This bar ties together the feet of a hand truck's two upright rails and stops its hinged toe plate. The rails are 30 mm tubes, upright, with axes 314 mm apart; the hinge axis crosses them 19 mm above the floor, and its knuckles reach up to 34 mm. The toe plate's heel, 274 mm wide and flat, stands 15 mm behind the rails' axes and ends 66 mm above the floor; it must meet the bar there. A 20 mm tube stands on the bar, 69.5 mm above the floor, its axis 5 mm ahead of the rails' axes, and the folded toe plate lies 15 mm ahead of them. The toe plate carries 1,960 N at 87.5 mm ahead of the hinge. The truck is used in rain, and 20,000 bars are needed a year.

The bar has to turn a moment of 1,960 x 0.0875 = 171.5 N m into a push on its back. I use S355 rectangular tube, 30 x 15 x 1.5 mm, laid with its 30 mm depth fore and aft, because the heel pushes that way. This also brings the back to the heel and the front level with the folded plate.

The flat of the back starts 57 mm above the floor, 38 mm above the hinge, so the push is at most 4.5 kN. Spread over 274 mm of the 284 mm gap between the rails, it gives 166 N m. The section modulus is about 870 mm³, so the stress is 190 MPa against 355.

The ends are coped to the 30 mm rails for welding, and the cope's tips stop 5 mm short of the rails' axes. Welding closes the tube, so a 3 mm vent is drilled in its underside, on the neutral axis of the main bending.

The model, in FreeCAD:

```python
"""Foot bar. Joins the rail feet and carries the spine; the toe plate's heel bears on its back.

The origin is the bar's middle, 62 mm above the floor and in the plane of the rails' axes; x points back and z up.
"""

import FreeCAD as App
import Part
from FreeCAD import Vector

SIDES = (-1, 1)
HANDLE_W = 340
HANDLE_D = 26
LEG_Y = (HANDLE_W - HANDLE_D) / 2  # from the bar's middle to each rail's axis
TUBE_D = 30
BOX_WALL, BOX_R, COPE_END = 1.5, 2.5, 5  # rectangular tube; the tips of a cope end so far from the rail's axis
VENT_D, VENT_AT = 3, 80  # in the underside of each tube that is welded shut
BAR_L = 2 * (LEG_Y - COPE_END)
FOOT_H = 15


def rounded_bar(w, h, length, r):
    bar = Part.makeBox(w, length, h, Vector(-w / 2, -length / 2, -h / 2))
    long_edges = [e for e in bar.Edges if abs(e.tangentAt(e.FirstParameter).y) > 0.99]
    return bar.makeFillet(r, long_edges)


def box_section(w, h, length):
    outer = rounded_bar(w, h, length, BOX_R)
    inner = rounded_bar(w - 2 * BOX_WALL, h - 2 * BOX_WALL, length, BOX_R - BOX_WALL)
    return outer.cut(inner)


w = TUBE_D
h = FOOT_H

copes = [Part.makeCylinder(TUBE_D / 2, 2 * h, Vector(0, s * LEG_Y, -h)) for s in SIDES]
vent = Part.makeCylinder(VENT_D / 2, h, Vector(0, VENT_AT, -h))

result = box_section(w, h, BAR_L).cut(copes).cut(vent)
Part.show(result)
```
